On each carriage of a belt-driven gantry, two grooved rollers sit at fixed places. Each hangs from the carriage's flat aluminium underside on an M5 screw, which comes up from below into a tapped hole. I need the piece that centres the roller on this screw and holds it at the right height.

The roller has an 8 mm bore and is 11 mm wide. Its inner ring shows a flat face 13 mm across; beyond that the seal turns. The middle of the roller must lie 9 mm below the carriage's underside. The screw has a flanged head about 12 mm across.

The guide rod pushes with up to 300 N along the roller's axis, 14 mm off centre, and the joint must not work loose. Dust and some glue. With eight a machine we use 480 a year.

The roller's middle lies 9 mm down and half its width is 5.5 mm, so a flange of 3.5 mm sets the height. Its diameter is 12 mm: inside the inner ring's 13 mm face, so it never touches the seal.

Below it a sleeve of 7.98 mm fills the 8 mm bore. It is 10.7 mm long, 0.3 mm shorter than the roller, so the screw's head clamps the inner ring and not the sleeve. A 0.3 mm chamfer leads it in.

The off-centre push makes 4.2 N m. On the 12 mm flange with its 5.2 mm hole, about 2.7 kN of clamping keeps the joint shut, which an M5 screw gives. The hole is close on the screw because it sets the roller's place.

Everything is round about one axis, so the bush is turned from bar in one go. Free-cutting steel breaks its chips well at this size; tumbling takes off burrs and blackening slows rust.

The model, in build123d:

```python
"""Roller bush. z points up; z = 0 is the flange's face on the roller, 3.5 below the carriage's underside.

ROD_Z and CAR_UNDER, the heights of the roller's middle and of that underside, have another zero: only their difference counts here.
"""

from build123d import *

ROD_Z = 15
CAR_UNDER = 24
ROLLER_BORE = 8
ROLLER_W = 11
BUSH_D = 12
BUSH_BORE = 5.2
BUSH_FLANGE = CAR_UNDER - ROD_Z - ROLLER_W / 2
BUSH_L = ROLLER_W - 0.3


def disc(d, zs, mode=Mode.ADD):
    with Locations((0, 0, sum(zs) / 2)):
        Cylinder(d / 2, abs(zs[1] - zs[0]), mode=mode)


def turned(points):
    """Revolves a half section of (radius, z) about z."""
    with BuildSketch(Plane.XZ) as half:
        Polygon(*points, align=None)
    revolve(half.sketch, Axis.Z)


BUSH_PROFILE = [(0, -BUSH_L), (ROLLER_BORE / 2 - 0.31, -BUSH_L), (ROLLER_BORE / 2 - 0.01, 0.3 - BUSH_L), (ROLLER_BORE / 2 - 0.01, 0), (BUSH_D / 2, 0), (BUSH_D / 2, BUSH_FLANGE), (0, BUSH_FLANGE)]

with BuildPart() as part:
    turned(BUSH_PROFILE)
    disc(BUSH_BORE, (-BUSH_L, BUSH_FLANGE), Mode.SUBTRACT)

result = part.part
```
